- Job: carry a user's 3 kg instrument under a survey drone.
- Above: four round posts, 8 mm across, with M4 threads in their lower ends, at x ±88, y ±28 mm from the plate's centre.
- Below: the instrument, held by four M4 screws that come up from beneath at x ±50, y ±25 mm. Crews change it often, with one hand on the instrument, so nothing loose may be needed on top.
- Load: 88 N downward, which is 3 kg at 3 g in a hard landing.
- Warm air from a fuel cell blows down on it from above.
- Outdoor use in light rain.
- Every gram shortens the flight.
- 60 a year.

A flat sheet is enough here: the posts set the height and the instrument supplies its own shape. I use 3 mm 6061-T6, laser-cut to 192 x 72 mm, which leaves 8 mm from each post hole's centre to the edges.

Crews can't hold loose nuts, so four M4 clinch nuts are pressed into reamed 5.4 mm holes from above. The instrument's screws then pull them into the plate.

Three windows, one of 76 x 44 and two of 28 x 34 mm, take out over a third of the area, about 42 g, and let the warm air through. The weakest section is beside the middle window, where 28 mm of width remains. Half the load, 44 N, acts 38 mm from the posts: 1,670 N mm / 42 mm3 = 40 MPa, a seventh of yield.

The part in CadQuery (millimetres):

```python
"""Payload plate."""

import cadquery as cq

PLATE_T = 3
PAYLOAD_PLATE = (192, 72)
PAYLOAD_HOLES = (100, 50)
PAYLOAD_POST = (88, 28)
PAYLOAD_WINDOWS = [(0, 0, 76, 44), (-72, 0, 28, 34), (72, 0, 28, 34)]
M4_CLEAR = 4.5
CLINCH_HOLE = {3: 4.2, 4: 5.4}
SIDES = (-1, 1)


def four(x, y):
    return [(i * x, j * y) for i in SIDES for j in SIDES]


PAYLOAD_NUTS = four(PAYLOAD_HOLES[0] / 2, PAYLOAD_HOLES[1] / 2)
holes = [(CLINCH_HOLE[4], PAYLOAD_NUTS), (M4_CLEAR, four(*PAYLOAD_POST))]

plate = cq.Workplane("XY").rect(*PAYLOAD_PLATE).extrude(PLATE_T).edges("|Z").fillet(4)

for x, y, width, length in PAYLOAD_WINDOWS:
    window = (
        cq.Workplane("XY")
        .center(x, y)
        .rect(width, length)
        .extrude(PLATE_T)
        .edges("|Z")
        .fillet(6)
    )
    plate = plate.cut(window)

for d, points in holes:
    plate = plate.faces(">Z").workplane(origin=(0, 0, 0)).pushPoints(points).hole(d)

result = plate
```
